Task: the inner member of a small clutch that lets a motor turn a joint of a prosthetic arm, but locks when the load pushes back, in either direction.

All from the common axis. Outside is a fixed hardened ring with a 15 mm bore. Between it and your part sit six rollers, 2.5 mm across and 4 mm long, in three pairs, each roller 24° from its pair's middle line. A spring of 1.6 mm outside diameter, 2.58 mm long in place, pushes each pair apart. Midway between the pairs, the motor's three prongs reach in, 22° to each side; their flat inner faces are 5.0 mm from the axis. They must first push a roller free and then turn your part. The output shaft has a 2.98 mm square.

The worst torque to hold is 0.95 N m, with oil on the rollers. Four in each arm, 80 a year.

Each roller wedges between the ring and a flat ramp. I choose a wedge angle of 8°: each contact then needs a friction of tan 4° = 0.07, which oiled steel gives. With the roller's centre at 6.25 mm, the ramps lie 16° from each pair's middle line and 6.25 cos 8° - 1.25 = 4.94 mm from the axis.

At 0.95 N m, three rollers carry 42 N each along the ring, so 42/tan 4° = 600 N squeezes each one. On 4 mm of length that is about 2,100 MPa of contact pressure. Only hardened steel stands it: O1, milled and broached, hardened, and the six ramps then ground.

The body is a hexagon, 9.6 mm across flats. Three flats face the prongs with 0.2 mm of play, so a prong meets its roller after about 2.5° and the flat only after about 6°. Three lugs, 1 mm thick, stand between the paired rollers, and a 1.7 mm hole in each holds the spring. The square bore is 3.1 mm.

The part in CadQuery (millimetres):

```python
"""Clutch cam."""

import math
import cadquery as cq

CLUTCH_D = 15
CAM_T = 4
CAM_FLAT = 4.8
SQUARE = 3
ROLLER_D = 2.5
ROLLER_ANGLE = 24
WEDGE_ANGLE = 8
CAM_LUG_T = 1
CAM_LUG_R = 7.3
ROLLER_R = (CLUTCH_D - ROLLER_D) / 2
RAMP, RAMP_ANGLES = ROLLER_R * math.cos(math.radians(WEDGE_ANGLE)) - ROLLER_D / 2, (WEDGE_ANGLE - ROLLER_ANGLE, ROLLER_ANGLE - WEDGE_ANGLE)


def turned(shape, angle):
    return shape.rotate((0, 0, 0), (0, 0, 1), angle)


SPRING_R = ROLLER_R * math.cos(math.radians(ROLLER_ANGLE))
SPRING_HOLE = 1.7

half = [(CAM_FLAT - 1, 1.4), (CAM_FLAT, 1.4), (CAM_FLAT, CAM_LUG_T / 2), (CAM_LUG_R, CAM_LUG_T / 2)]
lug = (
    cq.Workplane("XY")
    .polyline(half + [(x, -y) for x, y in half[::-1]])
    .close()
    .extrude(CAM_T)
    .edges(cq.selectors.BoxSelector(
        (CAM_FLAT - 0.1, -CAM_LUG_T / 2 - 0.1, 0.1),
        (CAM_FLAT + 0.1, CAM_LUG_T / 2 + 0.1, CAM_T - 0.1),
    ))
    .fillet(0.8)
)

part = turned(
    cq.Workplane("XY").polygon(6, 2 * CAM_FLAT / math.cos(math.radians(30))).extrude(CAM_T), 30
)
for k in range(3):
    part = part.union(turned(lug, 120 * k))

for angle in RAMP_ANGLES:
    ramp = (
        cq.Workplane("XY")
        .center(RAMP + 0.25, math.copysign(1.8, angle))
        .rect(0.5, 4)
        .extrude(CAM_T)
    )
    for k in range(3):
        part = part.cut(turned(ramp, angle + 120 * k))

part = part.cut(cq.Workplane("XY").rect(SQUARE + 0.1, SQUARE + 0.1).extrude(CAM_T))

spring_hole = (
    cq.Workplane("XZ", origin=(SPRING_R, 0, CAM_T / 2))
    .circle(SPRING_HOLE / 2)
    .extrude(1.5, both=True)
)
for k in range(3):                                                # each spring lies in a lug's hole
    part = part.cut(turned(spring_hole, 120 * k))

result = part
```
